- Ties the lower edge of a power unit's end wall to the cover below it, so that the wall doesn't cave in when the unit is stood on end.
- Load: 250 N inward on the middle of the wall.
- Datum: the wall's inner face, its middle in depth, and the cover's upper face (mm).
- The wall is 1.2 mm steel, flat, painted after this part is in.
- Two threaded collars stand 1.3 out of the wall, 5.2 across, 25.4 apart, 7.9 up. They must stay usable. A second pair starts 30.7 up.
- The case's long lips leave 47 between them, and lie on the cover.
- Two M3 screws come up through the cover, 8 from the wall and 32 apart. They must find their threads here.
- Two per unit, 8,000 a year.

This is an angle: one leg flat on the wall, one flange on the cover. I stamp it from 1.2 mm DC01 in a progressive die, with a single bend, and spot-weld it in before painting. Screws through the wall would show outside and add holes.

It is 46 mm wide, which leaves 0.5 mm to each long lip. The leg is 23 mm high. Two 6 mm holes go over the wall's collars with 0.4 mm all round, and the 12 mm of plain sheet above them takes the welds. The leg's top stays well below the upper collars.

The flange reaches 12.5 mm in, 4.5 mm past the cover screws. Its two holes are drawn into tapped collars, which give M3 a thread of 2.4 mm where the bare sheet would give 1.2.

The part in CadQuery (millimetres):

```python
"""End lip. Its leg is welded inside an end wall; two cover screws in its flange tie that wall to the rest of the case."""

import cadquery as cq

DEPTH = 72
HEIGHT = 43.6
SHEET, BEND_R = 1.2, 1.2
MID = HEIGHT / 2
LIP, LIP_SCREW = 12.5, 8  # return lips for the cover, and its screws' distance from the wall
LIP_GAP = 0.5
END_LIP_W, END_LIP_H = DEPTH - 2 * (LIP + LIP_GAP), 23  # the ends' lips are spot-welded in, since the brake's punch can't pass them
END_LIP_SCREWS = 32
END_LIP_HOLE = 6
END_LIP_CORNER = 1
COLLAR_H = {3: 1.2, 4: 1.3}  # tapped collars, threads of 0.6 to 0.8 d: tighten M4 to 1.2 N m, M3 to 0.5, through plastic to 0.3
END_PITCH = 25.4  # square of four M4 holes in each end


def bent_angle(width, leg, flange, thickness, radius, corner):
    """The leg lies on z = 0, the flange stands at y = 0."""
    bend = radius + thickness
    return (
        cq.Workplane("YZ")
        .moveTo(leg, 0)
        .lineTo(leg, thickness)
        .lineTo(bend, thickness)
        .tangentArcPoint((thickness, bend), relative=False)
        .lineTo(thickness, flange)
        .lineTo(0, flange)
        .lineTo(0, bend)
        .tangentArcPoint((bend, 0), relative=False)
        .close()
        .extrude(width / 2, both=True)
        .edges("(|Z and >Y) or (|Y and >Z)")
        .fillet(corner)
    )


holes = (
    cq.Workplane("XY", origin=(0, MID - END_PITCH / 2 - SHEET, 0))
    .rarray(END_PITCH, 1, 2, 1)
    .circle(END_LIP_HOLE / 2)
    .extrude(SHEET)
)

screws = cq.Workplane("XZ", origin=(0, 0, LIP_SCREW)).rarray(END_LIP_SCREWS, 1, 2, 1)
collars = screws.circle((3 + SHEET) / 2).extrude(-(SHEET + COLLAR_H[3]))
threads = screws.circle(3 / 2).extrude(-(SHEET + COLLAR_H[3]))

lip = (
    bent_angle(END_LIP_W, END_LIP_H, LIP, SHEET, BEND_R, END_LIP_CORNER)
    .cut(holes)
    .union(collars)
    .cut(threads)
)

result = lip
```
